- Quantity: 450 a year; one design serves three fingers of a robotic hand.
- It ties a finger to the palm at the knuckle and lets it bend 90°. A separate journal bearing takes most of the cord's pull; near full closure up to 20 N along the finger can reach this part.
- Datum: the knuckle; z toward the fingertip.
- Gap between the seats and their covers: 1.3 mm, and 1.05 mm under each cover's bead; free from 1.7 mm before to 1.7 mm beyond the knuckle.
- Palm seat: 15.4 mm wide, to z = −12.8. Finger half width: 9.7 mm, less 0.025 mm per mm.
- Grooves across both seats, 1.52 mm wide and 1.9 mm deep, at z = −6 and 5.2, outside y = ±4.4.
- Keep clear: bearing, 8.4 mm wide, to 2.9 mm each way; spring anchor, 4.6 mm wide, to z = 11.5; a 6 mm boss whose centre is at z = 15.5 on the shortest finger.
- An M2 screw passes at y = 4.7, z = −10.

Of the 3.4 mm of free length, 2.3 mm bends 90° and the rest carries a rib, so the surface of a 1.2 mm strip stretches up to 0.6 × 1.57 / 2.3 = 41%. Polyurethane rubber of Shore A 85 accepts that and helps to open the finger.

Two bands, each 5.3 mm wide, flank a window for the bearing and narrow to 3.1 mm at the palm's seat. Under 20 N they see 20 / (6.2 × 1.2) = 2.7 MPa there.

Ribs 1.6 mm wide press into the 1.52 mm grooves and hold the strip until its covers are on. A narrower rib, 1.1 mm, crosses the free length. With 450 a year of one shape, a small mould pays, and it forms strip and ribs in one cold casting.

The palm end is 15 mm wide and 12.6 mm long, with a 2.4 mm screw hole. The finger end runs to 16.3 mm. Its slot is 5 mm wide past the spring's anchor and opens to 6.4 mm from z = 12, so that the strip also fits round the shortest finger's boss.

The model, in CadQuery:

```python
"""Knuckle ligament."""

import cadquery as cq

FIT = 0.2  # clearance of printed pieces, a side
ROOT_HALF = 9.7
DISTAL_TAPER = 0.025
LIGAMENT_HALF = 0.6
FLEX = 1.7  # free length of a ligament on each side of a joint
KEY_AT, RIB_WIDTH, RIB_TIP, JOINT_RIB_WIDTH = 5.2, 1.6, 2.5, 1.1
ROOT_LENGTH, ROOT_WIDTH, ROOT_KEY = 12.6, 15, 6  # a knuckle ligament's end in the palm
ROOT_SCREW = (4.7, -10)
TAIL = 16.3
WINDOW_END, BOSS_NOTCH = 3.4, 12  # where a ligament's window for the bearing ends, and where its slot widens for the boss
BEARING_HALF = 4.2
CHANNEL_HALF = 2.5
BOSS_D = 6
M2_CLEAR = 2.4

WINDOW_HALF = BEARING_HALF + FIT


def rib(z, y, width=RIB_WIDTH):
    """A ligament's rib."""
    r = width / 2 - 0.05
    return (
        cq.Workplane("XY")
        .box(RIB_TIP, y[1] - y[0], width, centered=(False, False, True))
        .edges("|Y and >X")
        .fillet(r)
        .translate((0, y[0], z))
    )


def window(z, half):
    return (
        cq.Workplane("XY")
        .box(2, 2 * half, z[1] - z[0])
        .edges("|X")
        .fillet(1)
        .translate((0, 0, (z[0] + z[1]) / 2))
    )


half = ROOT_HALF - FLEX * DISTAL_TAPER
tail_half = ROOT_HALF - TAIL * DISTAL_TAPER
key_half = half + (tail_half - half) * (KEY_AT + 1 - FLEX) / (TAIL - FLEX)

part = (
    cq.Workplane("YZ", origin=(-LIGAMENT_HALF, 0, 0))
    .polyline([
        (-ROOT_WIDTH / 2, -ROOT_LENGTH),
        (ROOT_WIDTH / 2, -ROOT_LENGTH),
        (ROOT_WIDTH / 2, -FLEX),
        (half, -FLEX),
        (half, FLEX),
        (tail_half, TAIL),
        (-tail_half, TAIL),
        (-half, FLEX),
        (-half, -FLEX),
        (-ROOT_WIDTH / 2, -FLEX),
    ])
    .close()
    .extrude(2 * LIGAMENT_HALF)
)

part = (
    part
    .cut(window((-WINDOW_END, WINDOW_END), WINDOW_HALF))
    .cut(window((0, TAIL), CHANNEL_HALF))
    .cut(window((BOSS_NOTCH, TAIL + 2), BOSS_D / 2 + FIT))
    .cut(
        cq.Workplane("YZ", origin=(-1, 0, 0))
        .center(*ROOT_SCREW)
        .circle(M2_CLEAR / 2)
        .extrude(2)
    )
)

for z, inner, outer, width in (
    (0, WINDOW_HALF, half, JOINT_RIB_WIDTH),
    (-ROOT_KEY, WINDOW_HALF + FIT, ROOT_WIDTH / 2, RIB_WIDTH),
    (KEY_AT, WINDOW_HALF + FIT, key_half, RIB_WIDTH),
):
    part = part.union(rib(z, (inner, outer), width)).union(rib(z, (-outer, -inner), width))

result = part
```
